Top shaft of a vertical belt axis. It takes the drive from the motor's belt and passes it to the belt that lifts a dispensing head.

Positions run along the axis from the middle of the lifting pulley; plus is toward the motor's belt.
- Two 688 ball bearings (8 × 16 × 5 mm, inner ring 10.6 mm outside) at -23.35 to -18.35 and at 10.85 to 15.85.
- Lifting pulley: bore 8 mm, pitch radius 11.46 mm, M4 set screws at -13.1.
- Large pulley: bore 8 mm, centred at 30 and 16.3 mm wide, M4 set screws at 30.
- Loose spacers fill the gaps between these.
- Lifting belt: up to 440 N. The motor's belt loads the shaft with up to 350 N at the large pulley.
- Everything must slide on from the plus end, and the shaft must not wander endways.
- 120 a year, indoors.

The worst section is at the bearing beside the overhung pulley. Bending there is 350 N × 16.65 mm = 5.8 N m, or 116 MPa on 8 mm. Torque is 440 × 11.46 = 5.0 N m, or 50 MPa. Together that is about 145 MPa, which stainless 303 takes, and it needs no plating that would upset the fit.

I turn it to 7.99 mm, so bearings and pulleys slide on by hand. At the minus end I leave a collar 3 mm long and 10.5 mm in diameter. It stops the stack against the first bearing's inner ring and, being smaller than that ring, cannot rub on the outer one. The plus end stops at 38 mm, just inside the large pulley's face.

Two flats, 0.5 mm deep and 6 mm long, lie under one set screw of each pulley. They carry the torque and keep these screws' burrs below the diameter.

The model, in FreeCAD:

```python
"""Z shaft. Top shaft with a collar, and a flat for one set screw of each pulley"""

import FreeCAD as App
import Part
from FreeCAD import Vector

BELT_W = 15
FLANGE_T, HUB_L, BELT_PLAY, SHAFT_D = 1.2, 7.5, 1.3, 8
RIM_HALF = (BELT_W + BELT_PLAY) / 2
WHEEL_HALF = RIM_HALF + FLANGE_T
HUB_MID = -WHEEL_HALF - HUB_L / 2
AXLE_D = 10.5
SMALL_BEARING = (8, 16, 5, 10.6)  # 688: bore, outside, width, inner ring
SHAFT_SHIM = 1.5
SHAFT_SEATS = (-WHEEL_HALF - HUB_L - SHAFT_SHIM, WHEEL_HALF + SHAFT_SHIM)
Z_FIRST_X = 30


def both(half, middle=0):
    return middle - half, middle + half


def block(xs, ys, zs):
    """A box between limits."""
    return Part.makeBox(*(b - a for a, b in (xs, ys, zs)), Vector(xs[0], ys[0], zs[0]))


r, collar, end = SHAFT_D / 2 - 0.005, SHAFT_SEATS[0] - SMALL_BEARING[2], Z_FIRST_X + 8
shaft = Part.makeCylinder(AXLE_D / 2, 3, Vector(0, 0, collar - 3))
shaft = shaft.multiFuse([
    Part.makeCylinder(r, end - 0.5 - collar, Vector(0, 0, collar)),
    Part.makeCone(r, r - 0.5, 0.5, Vector(0, 0, end - 0.5)),
]).removeSplitter()
for z in (HUB_MID, Z_FIRST_X):
    shaft = shaft.cut(block(both(SHAFT_D), (SHAFT_D / 2 - 0.5, SHAFT_D), both(3, z)))

result = shaft
Part.show(result)
```
